When a humanoid receptionist speaks, its jaw opens by up to 20° and visitors look into the mouth from arm's length, so a row of teeth has to show above and another below. Measured from the middle of the lips' inner face, the skull has a flat ledge 8 mm up, 36 mm wide and reaching 12.5 mm back, and the jaw's flat top lies 9 mm down when the mouth is shut and runs from 5.5 to 14.5 mm back at the middle. The upper lip's edge is 1.2 mm up at the middle; the rows must not touch each other or the lips. They bear no load, and 80 rows are needed a year.

This is a part to be looked at, so finish and fine detail decide: white resin, printed, shows crisp gaps between teeth and a smooth face without paint.

With the mouth shut there are 17 mm between ledge and jaw. Two rows of 7.5 mm leave 2 mm and never knock together, but the upper one hardly shows: it ends 0.5 mm above the middle of the lips and the upper lip 1.2 mm above it, so a level look finds 0.7 mm of tooth, and a look from higher up still less. I therefore give the row 2 mm more gum, 9.5 mm in all, so that 2.7 mm shows. The same piece serves above and, turned over, below: with the mouth shut the upper row hangs 2 mm down in front of the lower one, as in a natural bite.

The row is an arch 32 mm wide and 3 mm thick that follows the curve of the lips. Its front stands 3.5 mm behind them at the centre for the upper row; the lower one is glued 4.5 mm further back. With only 1.5 mm the two would run into each other, and the lower one would overhang the jaw's front edge by 0.5 mm at the middle; 4.5 mm leaves 1.5 mm between the rows from front to back, and the lower one stands wholly on the jaw, 2.5 mm behind that edge. The jaw turns about an axis above and behind the mouth, so the lower row opens down and back, away from the upper one.

Five slots, 0.6 mm wide and 3.5 mm deep, divide the edge into six teeth; the 6 mm below them stays whole as the gum. Its flat base is glued to ledge or jaw, which is enough for a part without load.

The model, in FreeCAD:

```python
"""Teeth. One row, upper or lower, on its gum; z = 0 is glued.

Drawn teeth up, as on the jaw, with its front toward -y. For the upper row, turned over about y, the middle of the lips' inner face is at y = -94.5;
for the lower row, which is glued 4.5 further back, it is at y = -99.
"""

import FreeCAD as App
import Part
from FreeCAD import Vector

FAR = 400  # reach of a cutting body


def arch(back):
    points = [(-16, -84 + back), (-9, -89.5 + back), (0, -91 + back), (9, -89.5 + back), (16, -84 + back)]
    curve = Part.BSplineCurve()
    curve.interpolate([Vector(x, y, 0) for x, y in points])
    return curve.toShape()


outline = Part.Wire([
    arch(0),
    Part.makeLine(Vector(16, -84, 0), Vector(16, -81, 0)),
    arch(3),
    Part.makeLine(Vector(-16, -81, 0), Vector(-16, -84, 0)),
])
teeth = Part.Face(outline).extrude(Vector(0, 0, 9.5))
teeth = teeth.cut([Part.makeBox(0.6, FAR, 4, Vector(x - 0.3, -FAR, 6)) for x in (-11.5, -6.5, 0, 6.5, 11.5)])

result = teeth
Part.show(result)
```
